This part closes the top of a steel pedestal and is the seat on which a robot arm is bolted and located. Positions are in mm from the centre of its upper face.

1. Above: the arm's round base, 190 mm across. Its four M8 screws stand on an 85 mm radius at 45°, 135°, 225° and 315°, and reach 12 mm below the face.
2. Two 8 mm pins, 16 mm long, locate the base at (-10, 60) and (-10, -60). They must stand firm and project 7 mm.
3. Below: a square steel tube, centred, its sides along x and y, 150 mm outside, with a 6.35 mm wall and 14 mm outer corner radii, to be joined for good.
4. An emergency stop tips the arm with up to 1,900 N m, up to 7 kN on a screw.
5. The arm must not rock or shift when exchanged.
6. Indoor use. Make 4,000 a year.

The arm needs a flat seat, so the disc is laser cut from S235 plate and its upper face milled, to 15.5 mm thick. It is milled after the disc is welded to the tube, because welding heat would warp a face milled earlier, and the arm would rock. At 212 mm across it stands 11 mm out past the arm's base. It also reaches about 6 mm past the tube's corners, which lie 100.3 mm from the centre, and that ledge takes the weld.

The four M8 threads go right through. A screw grips 12 mm of steel, one and a half diameters, for its 7 kN. The holes open into the tube's hollow, 4.5 mm clear of its wall, so the tap runs out freely.

The pin holes are reamed to 7.98 mm for a press fit and are 9.5 mm deep, so 6 mm of plate stays beneath and the pins can't drop through. Threads and pin holes are made after welding, from one jig, because welding heat would pull holes drilled earlier out of place.

CAD program (FreeCAD, mm):

```python
"""Top plate. The origin is the centre of its underside; the upper face is at z = 15.5."""

import math

import FreeCAD as App
import Part
from FreeCAD import Vector

DOWEL_TIGHT = 0.02
BASE_BOLT_R = 85
BASE_BOLT_ANGLES = (45, 135, 225, 315)
BASE_PIN_X = -10
BASE_PIN_Y = 60
TOP_D, TOP_T = 212, 15.5
TOP_PIN, TOP_PIN_DEPTH = (8, 16), 9


def around(r, angles, z=0):
    """Places on a circle."""
    return [Vector(r * math.cos(math.radians(angle)), r * math.sin(math.radians(angle)), z) for angle in angles]


plate = Part.makeCylinder(TOP_D / 2, TOP_T)
holes = [Part.makeCylinder(4, TOP_T + 2, p) for p in around(BASE_BOLT_R, BASE_BOLT_ANGLES, -1)]
for y in (BASE_PIN_Y, -BASE_PIN_Y):
    holes.append(
        Part.makeCylinder(
            (TOP_PIN[0] - DOWEL_TIGHT) / 2,
            TOP_PIN_DEPTH + 0.5,
            Vector(BASE_PIN_X, y, TOP_T),
            Vector(0, 0, -1),
        )
    )

result = plate.cut(holes)
Part.show(result)
```
